Cooling water enters and leaves a small condenser through two identical hose connections, so 300 a year are needed. Each stands square on the side of a steel jacket tube, 32 mm outside with a 1.5 mm wall, at a 6 mm hole; behind the wall is a water gap only 3.5 mm wide, which must stay open. The hose is silicone, 4.8 mm bore and 8 mm outside, pushed on by hand with about 25 N, and it holds 2 bar; the whole condenser is also steamed at 121 °C.

A short spigot locates the barb for welding: 5.9 mm in diameter and 2 mm long, it passes the 1.5 mm wall and reaches only 0.5 mm into the water gap, so 3 mm stays open.

Outside, a collar of 8 mm diameter and 6 mm length rests on the tube. The weld runs round its foot, and its far end stops the hose, which has the same outside diameter, clear of the weld bead.

The barb itself is 12 mm long. A taper from 4.6 mm starts the hose, a 6.2 mm crest stretches it by 29%, and it closes again on a 5.4 mm neck. At 2 bar the water pushes the hose off with only 0.2 × π/4 × 6.2² = 6 N.

The bore is 3.5 mm, which leaves 0.55 mm of wall at the tip. I turn it from 316L bar, which welds to the stainless jacket and does not rust in tap water or steam.

The model, in build123d:

```python
"""Water barb."""

from build123d import *

NIPPLE_BORE = 3.5
BARB_D, BARB_STEM, BARB_L = 6.2, 5.4, 6  # for silicone hose of 4.8 bore
SPOUT_D = 6
WATER_BARB_L = 18
WATER_COLLAR = 6


def turned(*corners, mode=Mode.ADD):
    """Revolves a profile of (diameter, z) corners about z; a third number chamfers that corner."""
    spots, points = [Vector(c[0] / 2, c[1]) for c in corners], []
    for k, (spot, corner) in enumerate(zip(spots, corners)):
        neighbours = spots[k - 1], spots[(k + 1) % len(spots)]
        points += [spot + (n - spot).normalized() * corner[2] for n in neighbours] if corner[2:] else [spot]
    revolve(Plane.XZ * Face(Wire.make_polygon(points)), Axis.Z, mode=mode)


def barb(root, tip):
    neck = tip - 2 * BARB_L
    return [*[(BARB_D, root), (BARB_D, neck)] * (neck > root), (BARB_STEM, neck), (BARB_STEM, tip - BARB_L), (BARB_D, tip - BARB_L), (BARB_D, tip - BARB_L + 1), (4.6, tip)]


spigot = SPOUT_D - 0.1
with BuildPart() as nipple:
    turned((NIPPLE_BORE, -2), (spigot, -2), (spigot, 0), (8, 0), (8, WATER_COLLAR), *barb(WATER_COLLAR, WATER_BARB_L), (NIPPLE_BORE, WATER_BARB_L))

result = nipple.part
```
